Front panel of a warm cabinet's door: it frames the window, covers the edge of the glass and takes the handle.

Datum: middle of the panel's back; x right, y up, z forward, mm.
- Door 794 high. Uprights begin at x ±233; each has a groove 5.6 deep, open towards the panel, from z −0.6 to z 6.0.
- Cross members lie behind, at y ±357 to ±397. Their 3.5 mm tapping screws come from behind at y ±376, x 0 and ±150, and reach 7.5 in.
- Double glazing, 460 × 708, centred behind. Its sponge edging reaches in to x ±223 and y ±347 and must not show.
- Handle: M5 screws from behind at y 376, x 65 and 219. It is pulled with 100 N.
- Staff must see as much stock as possible.
- Up to 90 °C behind the glass; wiped daily; dark colour.

Quantity: 300 a year.

I choose phenolic laminate, 10 mm thick. It is dark right through, needs no paint, stands damp cloths, and is thick enough to hold a screw from behind without showing it in front. A router cuts it from plain sheet, so no tooling is needed.

Along each side a tongue, 5 mm wide and 6 mm thick, slides into the upright's groove with 0.6 mm of play. It holds the panel over its full height, so the sides need no screws. Six pilot holes, 2.8 mm in diameter and 8 mm deep, take the screws from the cross members and leave 2 mm of laminate in front. The handle's two holes go through at 5.5 mm.

The window is 686 mm high, and its sides bow from 400 mm at the ends to 436 mm at the middle. It hides the sponge by at least 4 mm all round. Its corners have a 4 mm radius, because a round cutter leaves one.

The model, in FreeCAD:

```python
"""Door face."""

import FreeCAD as App
import Part
from FreeCAD import Vector

DOOR_W, DOOR_H = 526, 794
STILE_W = 30
FACE_T = 10
WINDOW_END, WINDOW_W, WINDOW_H = 400, 436, 686
WINDOW_R = 4  # the router leaves round corners
HANDLE_X = 142
HANDLE_DOWN = 21
HANDLE_SPAN = 154
HANDLE_CLEAR = 5.5
TONGUE = 5
TONGUE_T = 6
FACE_PITCH = 150
FACE_PILOT = 2.8
FACE_DRILL = 8
FACE_W = DOOR_W - 2 * STILE_W

p1 = Vector(-WINDOW_END / 2, -WINDOW_H / 2, 0)
p2 = Vector(WINDOW_END / 2, -WINDOW_H / 2, 0)
p3 = Vector(WINDOW_END / 2, WINDOW_H / 2, 0)
p4 = Vector(-WINDOW_END / 2, WINDOW_H / 2, 0)
outline = Part.Wire([
    Part.LineSegment(p1, p2).toShape(),
    Part.Arc(p2, Vector(WINDOW_W / 2, 0, 0), p3).toShape(),
    Part.LineSegment(p3, p4).toShape(),
    Part.Arc(p4, Vector(-WINDOW_W / 2, 0, 0), p1).toShape(),
])
window = Part.Face(outline).extrude(Vector(0, 0, FACE_T))
corners = [e for e in window.Edges if e.BoundBox.ZLength > FACE_T / 2]
window = window.makeFillet(WINDOW_R, corners)

# A tongue along each side lies in the groove of a stile
tongues = Part.makeBox(
    FACE_W + 2 * TONGUE, DOOR_H, TONGUE_T,
    Vector(-FACE_W / 2 - TONGUE, -DOOR_H / 2, 0),
)
part = Part.makeBox(FACE_W, DOOR_H, FACE_T, Vector(-FACE_W / 2, -DOOR_H / 2, 0))
part = part.fuse(tongues).removeSplitter().cut(window)

handle_y = DOOR_H / 2 - HANDLE_DOWN
holes = [
    Part.makeCylinder(
        HANDLE_CLEAR / 2, FACE_T, Vector(HANDLE_X + s * HANDLE_SPAN / 2, handle_y, 0)
    )
    for s in (-1, 1)
]
holes += [
    Part.makeCylinder(FACE_PILOT / 2, FACE_DRILL, Vector(i * FACE_PITCH, s * handle_y, 0))
    for i in (-1, 0, 1)
    for s in (-1, 1)
]
part = part.cut(holes)

result = part
Part.show(result)
```
